Metal powder of 50 to 150 µm falls from a hopper into a groove in a turning disc. This part guides it from the lid above into the groove and keeps it from spilling.

Heights are from the disc's face, across from the part's own axis:
- Groove: 10 mm wide, 1.5 mm deep, centred under the axis, on a 38 mm radius. The hard-anodised disc turns at up to 15 rpm.
- Lid: underside at 7 mm, with a 14 mm seat up to 16 mm and an 8 mm inlet above.
- A foam ring, 8 x 14 mm, fills the seat's top 2.8 mm and presses down with 10 N.
- A fixed strip, from 5.5 to 7 mm high, has its straight edge 5.65 mm from the axis. It must stop the part from turning, and from dropping out when the lid is lifted.
- Dry argon. 120 a year.

Acetal slides dry on anodised aluminium and wears before the disc does. The shoe is turned from rod.

It is 13.85 mm across, so it slides in the 14 mm seat and follows the disc. Its chamfered foot covers the 10 mm groove with 1.6 mm to spare on each side. Those two edges carry the 10 N on about 19 mm², or 0.5 MPa, at about 70 mm/s. The length is 13.2 mm, from the disc to the squeezed foam.

The 5 mm bore is over thirty times the largest grain, so powder does not bridge in it. It also fills the middle of the groove first and leaves the edges cleaner.

A flat notch, 5.5 mm from the axis and 3 to 8 mm up, takes the strip with 0.15 mm of play. The shoe can drop 1 mm as it wears, but no farther, and 3 mm of wall is left at the bore.

The model, in build123d:

```python
"""Powder shoe. z is up, and the disc's face is at z = 42."""

from build123d import *

LEAD = 0.6  # lead-in chamfer
CUT = Mode.SUBTRACT


def near(y, x=0, z=0):
    return Plane((x, y, z), (1, 0, 0), (0, -1, 0))


def far(y, x=0, z=0):
    return Plane((x, y, z), (1, 0, 0), (0, 1, 0))


def outline(points, r=0):
    """A polygon; a third number at a corner is its own radius."""
    with BuildSketch() as sketch:
        Polygon(*[p[:2] for p in points], align=None)
        for p in points:
            if radius := p[2] if len(p) > 2 else r:
                fillet(sketch.vertices().sort_by_distance((*p[:2], 0))[0], radius)
    face = sketch.sketch.face()
    return face if face.normal_at().Z > 0 else -face


def rect(x0, x1, y0, y1, r=0):
    return outline([(x0, y0), (x1, y0), (x1, y1), (x0, y1)], r)


def stepped(outside, inside=(), lead=LEAD):
    """Half section of a turned piece from (diameter, z) corners, outside and inside, both with z rising. Square outer corners get the lead-in."""
    inside = inside or [(0, outside[0][1]), (0, outside[-1][1])]
    points, section = [Vector(d / 2, z) for d, z in [*outside, *reversed(inside)]], []
    for before, p, after in zip(points[-1:] + points, points, points[1:] + points[:1]):
        a, b = p - before, after - p
        if lead and p.X and a.cross(b).Z > 0 and abs(a.dot(b)) < 1e-6 and min(a.length, b.length) > 2.4 * lead:
            section += [p - a.normalized() * lead, p + b.normalized() * lead]
        else:
            section.append(p)
    return [(p.X, p.Y) for p in section]


def steps(start, *lands):
    """The corners of cylinders in a row: from z = start, each (diameter, z of its end)."""
    return [corner for (d, end), begin in zip(lands, [start] + [z for _, z in lands]) for corner in ((d, begin), (d, end))]


def pad(sketch, face, length, mode=Mode.ADD, taper=0, both=False):
    return extrude(face * sketch, length, dir=face.z_dir, taper=taper, both=both, mode=mode)


def spin(section, face=Plane.XY, mode=Mode.ADD):
    return revolve(face.location * (Plane.XZ * outline(section)), Axis(face.origin, face.z_dir), mode=mode)


BOWL_TOP = 52
DISC_TOP = 42
POWDER_GROOVE = (10, 1.5)
SHOE_D, SHOE_BORE, SHOE_SUNK, SHOE_PLAY = 14, 5, 9, 0.15  # the shoes slide in the lid and ride on the disc
CUSHION_ROOM = 2.8
SHOE_TOP = BOWL_TOP - 3 + SHOE_SUNK - CUSHION_ROOM
NOSE_DEEP = POWDER_GROOVE[1] - 0.1
SHOE, PICKUP_BLANK = [stepped(steps(foot, (SHOE_D - SHOE_PLAY, SHOE_TOP)), steps(foot, (SHOE_BORE, SHOE_TOP)), 0.3) for foot in (DISC_TOP, DISC_TOP - NOSE_DEEP)]
SHOE_NOTCH = 5
SHOE_FLATS = [near(-5.5, 0, BOWL_TOP - 4.5), far(4.5, 0, BOWL_TOP - 4.5)]


def shoe_notch(flat):
    pad(rect(-SHOE_D / 2, SHOE_D / 2, -SHOE_NOTCH / 2, SHOE_NOTCH / 2), flat, SHOE_D / 2, CUT)


with BuildPart() as shoe:
    spin(SHOE)
    shoe_notch(SHOE_FLATS[0])

result = shoe.part
```
